Five leads enter a spraying drone's electronics well from below, and this piece keeps spray out around them. It sits in a round seat 18 mm across and 4 mm deep, on a ledge with a 15 mm opening. From the seat's centre, two 3.5 mm supply leads pass at x ±3, y 3.5, two 2.5 mm signal leads at x ±4.5, y -2, and one more 2.5 mm lead at x 0, y -5. Their plugs are already on and are wider than the leads. It meets pesticide, water and vibration, and must come out for repairs. The yearly need is 500.

Because the plugs are on, no closed hole can be threaded over the leads. Each hole therefore has a slit straight out to the rim, and the disc is laid round the leads one by one.

The disc is 18.6 mm across for the 18 mm seat. That 0.6 mm of squeeze holds it in place and presses the slits shut. It is 4 mm thick, as deep as the seat. The holes match the leads' diameters, and at least 2.5 mm of rubber stays between them.

EPDM stands water and weather and springs back after removal. A laser cuts outline, holes and 0.15 mm slits from sheet in one go, so 500 a year need no mould.

CAD program (CadQuery, mm):

```python
"""Rear loom grommet."""

import math
import cadquery as cq

SIGNAL_D = 2.5
SUPPLY_D = 3.5
SLIT = 0.15
LOOM_SEAT = 18
LOOM_T = 4
LOOM_GRIP = 0.6
PUMP_WAY, PUMP_SIGNAL_WAY, METER_WAY = (3, 3.5), (4.5, -2), (0, -5)  # in the rear disc


def both_sides(place):
    return [(side * place[0], place[1]) for side in (-1, 1)]


def outward_slit(place, d, thickness):
    """From the hole straight out to the rim."""
    return (
        cq.Workplane("XY")
        .moveTo(math.hypot(*place), 0)
        .rect(d / 2, SLIT, centered=(False, True))
        .extrude(thickness)
        .rotate((0, 0, 0), (0, 0, 1), math.degrees(math.atan2(place[1], place[0])))
    )


LOOM_D = LOOM_SEAT + LOOM_GRIP
SUPPLY_WAYS = both_sides(PUMP_WAY)
SIGNAL_WAYS = [*both_sides(PUMP_SIGNAL_WAY), METER_WAY]

result = (
    cq.Workplane("XY")
    .circle(LOOM_D / 2)
    .pushPoints(SUPPLY_WAYS)
    .circle(SUPPLY_D / 2)
    .pushPoints(SIGNAL_WAYS)
    .circle(SIGNAL_D / 2)
    .extrude(LOOM_T)
)
for way in SUPPLY_WAYS + SIGNAL_WAYS:
    result = result.cut(outward_slit(way, LOOM_D, LOOM_T))
```
